- Closes a lift-out cartridge in which a tendon rounds two pulleys, and holds the pulleys' upper bearings.
- Datum, mm: midway between the pulley axes, on the cartridge's underside; x toward the tendon's exit.
- Cartridge body: top face at z 4.5, M2 threads at x 1.7, y ±11.5.
- Bearings: 8 across, 2 wide, at y ±5, from z 4.5 to 6.5. Each pulls toward +x with 82 N at the peak.
- Pocket in the slider: 28.7 wide, from x −5.4, where its corners are cut off by 2.6 at 45°, to two lips at x 4.7; between the lips a passage 18.2 wide. A key 2 wide stands in the passage, its tip at x 5.7.
- Another bearing, 8 across, stands in the slider at x −9.1, y 0. The wall round it, 4.9 in radius, bulges into the pocket.
- Nothing may rise above z 6.5.
- Taken off whenever the tendon is renewed. Dry, indoors. 20 a year.

The space from the body to the slider's top is exactly one bearing's width, so the lid is a flat 2 mm plate with the bearings pressed into through bores. I ream these to 7.97 mm, a 0.03 grip. The bearing's pull is 82 / (8 × 2) = 5 MPa on the bore, easy for acetal.

Acetal mills cleanly and stays true to size, and a plate with four holes needs no tooling of its own.

The outline follows the pocket with 0.1 mm of play. Its shoulders, 28.5 mm across, come up against the lips and pass the pull into the slider. The 18 mm nose is slotted 2.2 mm deep, so the key guides it but stays clear at its tip. A scoop of 5 mm radius at the back leaves 1 mm round the neighbouring bearing.

The two screws are countersunk, which keeps the top flush. The countersinks are 4.4 mm across at 90°, as an ISO 7046 M2 head needs: in 3.6 mm, about the width of its rim, it would stand up to 0.4 mm above z 6.5. This still leaves 0.9 mm of plate beneath them and, at the top face, 0.3 mm to the lead-ins of the bearings' bores.

The part in FreeCAD (millimetres):

```python
"""Moving lid."""

import math
import FreeCAD as App
import Part
from FreeCAD import Vector

DOWN = Vector(0, 0, -1)
SIDES = (-1, 1)
SEAT_GRIP = 0.03
SLIDER_START = 24.6
CORD_PULLEY_X = 40.9
PULLEY_Y = 5
PULLEY_BEARING = (5, 8, 2)  # MR85 open: bore, outside, width. 120 N static, against 82 N on each of the lid's
PULLEY_SEAT_D = PULLEY_BEARING[1] - SEAT_GRIP
CART_W, CART_T, LID_T = 28.5, 6.5, 2
CART_BACK, CART_SHOULDER, CART_NOSE, NOSE_W = -5.3, 4.6, 7.2, 18
CART_CHAMFER, CART_R, NOOK_R = 2.5, 1.6, 0.8
KEY_PLAY = 0.6
KEY_W, KEY_DEPTH, RELIEF_R = 2.2, 1.6, 5
LID_SCREWS = [(1.7, side * 11.5) for side in SIDES]
LID_SCREW_HEAD = 4.4  # ISO 7046 M2, across the full cone, so that the head sits flush
BODY_T = CART_T - LID_T
MOVING_X = SLIDER_START + CART_NOSE


def plate(points, arc_middle):
    """Lid-thick plate; an arc closes its outline from the last point to the first."""
    points = [Vector(x, y, BODY_T) for x, y in points]
    edges = [Part.LineSegment(a, b).toShape() for a, b in zip(points, points[1:])]
    edges.append(Part.Arc(points[-1], Vector(*arc_middle, BODY_T), points[0]).toShape())
    return Part.Face(Part.Wire(edges)).extrude(Vector(0, 0, LID_T))


def upright_edges(solid):
    return [e for e in solid.Edges if e.BoundBox.ZLength > LID_T / 2]


def cut_bores(solid, holes):
    for d, at, depth, lead in holes:
        solid = solid.cut(Part.makeCylinder(d / 2, depth, at, DOWN))
        solid = solid.cut(Part.makeCone(d / 2 + lead, d / 4, d / 4 + lead, at, DOWN))
    return solid


COUNTERSINK = (LID_SCREW_HEAD - 2.2) / 2


def cartridge_sole():
    """The lid without nose."""
    relief_x = MOVING_X - CORD_PULLEY_X
    relief_y = math.sqrt(RELIEF_R**2 - (CART_BACK - relief_x) ** 2)
    side = CART_W / 2
    sole = plate(
        [
            (CART_BACK, -relief_y),
            (CART_BACK, -side + CART_CHAMFER),
            (CART_BACK + CART_CHAMFER, -side),
            (CART_SHOULDER, -side),
            (CART_SHOULDER, side),
            (CART_BACK + CART_CHAMFER, side),
            (CART_BACK, side - CART_CHAMFER),
            (CART_BACK, relief_y),
        ],
        (relief_x + RELIEF_R, 0),
    )
    return sole.makeFillet(CART_R, upright_edges(sole))


def cartridge_nose():
    """The nose, with the slot for the key."""
    key_end = CART_NOSE - KEY_DEPTH - KEY_PLAY
    key_x = key_end + KEY_W / 2
    return plate(
        [
            (key_x, KEY_W / 2),
            (CART_NOSE, KEY_W / 2),
            (CART_NOSE, NOSE_W / 2),
            (0, NOSE_W / 2),
            (0, -NOSE_W / 2),
            (CART_NOSE, -NOSE_W / 2),
            (CART_NOSE, -KEY_W / 2),
            (key_x, -KEY_W / 2),
        ],
        (key_end, 0),
    )


# diameter, start, depth, lead
LID_BORES = [
    *[(PULLEY_SEAT_D, Vector(0, side * PULLEY_Y, CART_T), LID_T, 0.2) for side in SIDES],
    *[(2.2, Vector(*at, CART_T), LID_T, COUNTERSINK) for at in LID_SCREWS],
]

lid = cartridge_sole().fuse(cartridge_nose()).removeSplitter()
nooks = [
    e
    for e in upright_edges(lid)
    if math.dist((e.CenterOfMass.x, abs(e.CenterOfMass.y)), (CART_SHOULDER, NOSE_W / 2)) < 0.01
]
lid = lid.makeFillet(NOOK_R, nooks)
lid = cut_bores(lid, LID_BORES)

result = lid
Part.show(result)
```
